Needed: the second gear in a micro servo's train, a wheel and pinion that turn together on a fixed steel pin of 0.8 mm. Z starts at the plastic pad on which it stands (mm).
- Driven by an acetal pinion: 10 teeth, module 0.15, 20 degrees, shift +0.3, axis 2.175 away, teeth from Z 0.05 to 1.15. A 2.2 mm hub lies directly below those teeth.
- Drives an acetal wheel: 43 teeth, module 0.15, shift -0.3, axis 4.05 away, Z 1.1 to 1.95.
- Reductions: 1.9:1 in, 43:11 out.
- Another gear turns on the same pin from Z 2.15.
- Blocked, it carries 0.86 mN m; running, about 17,400 rpm on 4.8 V, greased.
- 200,000 a year.

The ratios and centres fix the teeth: 19 with a shift of -0.3 on the wheel, 11 with +0.3 on the pinion. The loads are small. The pinion passes 0.86 / 0.825 = 1.04 N, about 25 MPa on 0.85 mm of face, so a moulded plastic gear will do. Both partners are acetal, so I use PA6, since unlike plastics wear each other less.

The wheel has to pass above the driving gear's hub and below the 43-tooth wheel. It lies from Z 0.3 to 0.9, which clears them by 0.25 and 0.2 mm. A short hub, 1.35 mm across, carries it down to 0.05 mm above the pad.

A collar of the same diameter, 0.1 mm high, tops the pinion, so the next gear rubs on a plain ring and not on the tooth ends.

The bore is reamed to 0.83 mm, which gives 0.03 mm of running play and leaves 0.27 mm under the pinion's roots.

The model, in FreeCAD:

```python
"""Gear 1. Z = 0 is the underside of its wheel, 0.3 above the pad. UPPER_SEAM and the heights in LEVELS count from the servo's base, where the pad lies at 11."""

import math
import FreeCAD as App
import Part
from FreeCAD import Vector

UPPER_SEAM = 11
RUN_PLAY = 0.03  # on the diameter, in the motor and the reamed bores of the two plastic gears
FINE_PLAY = 0.015  # on the diameter, in the reamed bores of the steel gears and at the output's ground journals
END_PLAY = 0.05  # between the turning pieces and at their ends
BORE_BREAK = 0.08  # lead-in of the bores under 2 mm
PIN_D = 0.8  # both pins stand fast in the deck and dowel the top cover; gears 1 and 3 turn on the first, 2 and 4 on the second
STAGES = [
    (0.15, 10, 19, 0.3, -0.3, 0.012, 0.012),
    (0.15, 11, 43, 0.3, -0.3, 0.012, 0.012),
    (0.2, 9, 31, 0.33, -0.07, 0.012, 0.012),
    (0.2, 9, 31, 0.35, -0.09, 0.004, 0.024),
    (0.25, 8, 24, 0.4, -0.19, 0.004, 0.02),
]
PRESSURE_ANGLE = 20
LEVELS = [(11.3, 0.6, 13.1), (12.1, 0.85, 14.2), (13.15, 0.95, 15.4), (14.25, 1, 17.15)]
STEEL_GEARS = (2, 3)
GEAR_BORES = [PIN_D + (FINE_PLAY if index in STEEL_GEARS else RUN_PLAY) for index in range(len(LEVELS))]
THRUST_D, THRUST_H = 1.35, 0.1  # a collar over each pinion keeps the teeth's ends from rubbing


def involute(module, count, shift, backlash):
    """The outline of a spur gear with rounded roots, a tooth on +X."""
    angle = math.radians(PRESSURE_ANGLE)
    base = module * count / 2 * math.cos(angle)
    root, foot, tip = (module * (count / 2 + shift + height) for height in (-1.25, -1, 1))
    start = max(base, foot)
    middle = (start + tip) / 2
    half_tooth = (math.pi / 2 + 2 * shift * math.tan(angle) - backlash / module) / count + math.tan(angle) - angle

    def flank(radius, tooth, side):
        roll = math.acos(min(base / radius, 1))
        turn = 2 * math.pi * tooth / count + side * (half_tooth - math.tan(roll) + roll)
        return Vector(radius * math.cos(turn), radius * math.sin(turn), 0)

    edges = []
    for tooth in range(count):
        if foot < base:
            edges.append(Part.LineSegment(flank(foot, tooth, -1), flank(base, tooth, -1)).toShape())
        edges.append(Part.Arc(*(flank(r, tooth, -1) for r in (start, middle, tip))).toShape())
        edges.append(Part.LineSegment(flank(tip, tooth, -1), flank(tip, tooth, 1)).toShape())
        edges.append(Part.Arc(*(flank(r, tooth, 1) for r in (tip, middle, start))).toShape())
        if foot < base:
            edges.append(Part.LineSegment(flank(base, tooth, 1), flank(foot, tooth, 1)).toShape())
        gap = (tooth + 0.5) * 2 * math.pi / count
        bottom = Vector(root * math.cos(gap), root * math.sin(gap), 0)
        edges.append(Part.Arc(flank(foot, tooth, 1), bottom, flank(foot, tooth + 1, -1)).toShape())
    return Part.Face(Part.Wire(edges))


def pinion(stage):
    module, count, _, shift, _, backlash, _ = STAGES[stage]
    return involute(module, count, shift, backlash)


def wheel(stage):
    module, _, count, _, shift, _, backlash = STAGES[stage]
    return involute(module, count, shift, backlash)


index = 0

foot, wide, top = LEVELS[index]
bore = GEAR_BORES[index]
# Gear 1 stands on a hub, which lifts its wheel clear of the deck
hub = foot - UPPER_SEAM - END_PLAY
base = Vector(0, 0, -hub)
height = top - foot + hub

gear = wheel(index).extrude(Vector(0, 0, wide))
teeth = pinion(index + 1).translated(Vector(0, 0, wide))
gear = gear.fuse(teeth.extrude(Vector(0, 0, top - THRUST_H - foot - wide)))
gear = gear.fuse(Part.makeCylinder(THRUST_D / 2, height, base)).removeSplitter()

gear = gear.cut(Part.makeCylinder(bore / 2, height, base))
sink = PIN_D / 2 + BORE_BREAK
gear = gear.cut(Part.makeCone(sink, 0, sink / math.tan(math.radians(60 / 2)), base))

result = gear
Part.show(result)
```
